The connector end of our servo drive needs a thin, clean face for the labels that repair staff read. It lies on a flat metal plate 42 wide and 50 high, upright to 38, then leaning in 35 degrees to the top. The plate's corners are rounded by 2 at the foot, 6 where the sides start to lean and 4 at the top, and a 0.3 chamfer runs round its face.

Measured from the middle and the underside, it has to leave free:
- four screw heads in 6 mm countersinks, at ±10.8/46.3 and ±14.5/4.2
- two hexagons 14 across flats at ±9/16.5, one corner 47 degrees up from the right, seen from the plate's side
- two hexagons 11 across flats at ±8/33.5, corners pointing up
- three light pipes with 2.6 mm heads at 0/26.5, 29.5 and 32.5

Screw and light pipe heads stand 0.2 above the plate and should end level with your face. It gets splashed and wiped, and the plate can reach 100 °C. We need 3,000 a year.

The heads stand 0.2 proud, so the foil is 0.2 thick and the face ends level. Self-adhesive PET stands wiping and the plate's warmth, and a laser cuts the outline and all openings. A steel-rule die can't: only 0.75 is left between the light pipes' slot and the upper hexagons, and 0.5 under the lower screws, while one blade is about 0.7 thick.

The outline stays 0.6 inside the plate's edge, and the chamfer takes 0.3 of that. With 0.4, a foil that sits 0.15 off, as the light pipes' slot allows, would hang 0.05 over the chamfer. One that is turned as well would hang over further at the foot, and could peel. The openings alone don't stop such a turn, so two 6.1 pins, centred in the lower countersinks, guide the foil as it is laid on. They stand 29 apart and leave it 0.05 of play each way, so it can turn by 0.1 in 29. That moves its top, 45 higher, by less than 0.2, and the 0.3 of flat takes it. The strips under the lower screws are 0.5 wide, which a laser still cuts. The hexagon openings have 0.3 clearance on each side, and the screw holes are 6.2. The three light pipes share one slot 2.9 wide, because separate holes would leave webs of only 0.1 between them.

At the two upper screws, a round hole would break through the slanted edge by about 0.1. There the foil is cut away from the screw right out to the edge.

CAD program (build123d, mm):

```python
"""Cover foil, drawn flat as seen from the plate's side: the labels go on the face at z = 0, the other face is glued.

Y in the names is measured from the middle and drawn along x; Z is measured from the underside and drawn along y.
"""

import math
from build123d import *

WIDTH = 42
HEIGHT = 50
SHOULDER_Z, LEAN = 38, 35  # above this height the sides lean in by this angle
FOOT_R, SHOULDER_R, CROWN_R = 2, 6, 4
FOIL_T = 0.2
FOIL_MARGIN = 0.6  # the plate's chamfer takes 0.3 of it; the rest keeps a foil that is laid on a little crooked on the flat
EDGE = 0.3
CROWN_SCREW, FOOT_SCREW = (10.8, 46.3), (14.5, 4.2)
COVER_SCREWS = [(side * y, z) for y, z in (CROWN_SCREW, FOOT_SCREW) for side in (-1, 1)]
SINK_D = 6
M12_Y = 9
M12_Z = 16.5
M12_NECK = 12
M12_HEX = 14
M12_HEX_TURN = 47
M8_Y = 8
M8_Z = 33.5
M8_NECK = 9
M8_HEX = 11
M8_TURNS = {1: 150, -1: 30}
KEY_RELIEF = 0.3
LIGHT_D, LIGHT_ZS = 2, (26.5, 29.5, 32.5)


def near(sketch, *points):
    """The corners of a sketch that lie nearest to these points and to their mirror images."""
    return [sketch.vertices().sort_by_distance((side * y, z, 0))[0] for y, z in points for side in (-1, 1)]


def envelope(inset=0):
    """The plate's outline, drawn in by the inset."""
    crown = WIDTH / 2 - (HEIGHT - SHOULDER_Z) * math.tan(math.radians(LEAN))
    half = [(WIDTH / 2, 0), (WIDTH / 2, SHOULDER_Z), (crown, HEIGHT)]
    with BuildSketch() as outline:
        Polygon(*half, *[(-y, z) for y, z in reversed(half)], align=None)
        for corner, radius in zip(half, (FOOT_R, SHOULDER_R, CROWN_R)):
            fillet(near(outline, corner), radius)
        if inset:
            offset(amount=-inset)
    return outline.sketch


CONNECTORS = [(side * y, z, neck, flats, turn) for side in (-1, 1)
              for y, z, neck, flats, turn in ((M12_Y, M12_Z, M12_NECK, M12_HEX, M12_HEX_TURN), (M8_Y, M8_Z, M8_NECK, M8_HEX, M8_TURNS[side]))]

with BuildSketch() as face:
    add(envelope(FOIL_MARGIN))
    with Locations(*COVER_SCREWS):
        Circle(SINK_D / 2 + 0.1, mode=Mode.SUBTRACT)
    for side in (-1, 1):
        with Locations((side * (CROWN_SCREW[0] + 2), CROWN_SCREW[1] + 2.5)):
            Rectangle(SINK_D + 4.2, 5, mode=Mode.SUBTRACT)
    for y, z, _, flats, turn in CONNECTORS:
        with Locations((y, z)):
            RegularPolygon(flats / 2 + KEY_RELIEF, 6, major_radius=False, rotation=turn, mode=Mode.SUBTRACT)
    with Locations((0, LIGHT_ZS[1])):
        SlotCenterToCenter(LIGHT_ZS[-1] - LIGHT_ZS[0], LIGHT_D + 2 * EDGE + 0.3, rotation=90, mode=Mode.SUBTRACT)
with BuildPart() as foil:
    extrude(face.sketch, FOIL_T)

result = foil.part
```
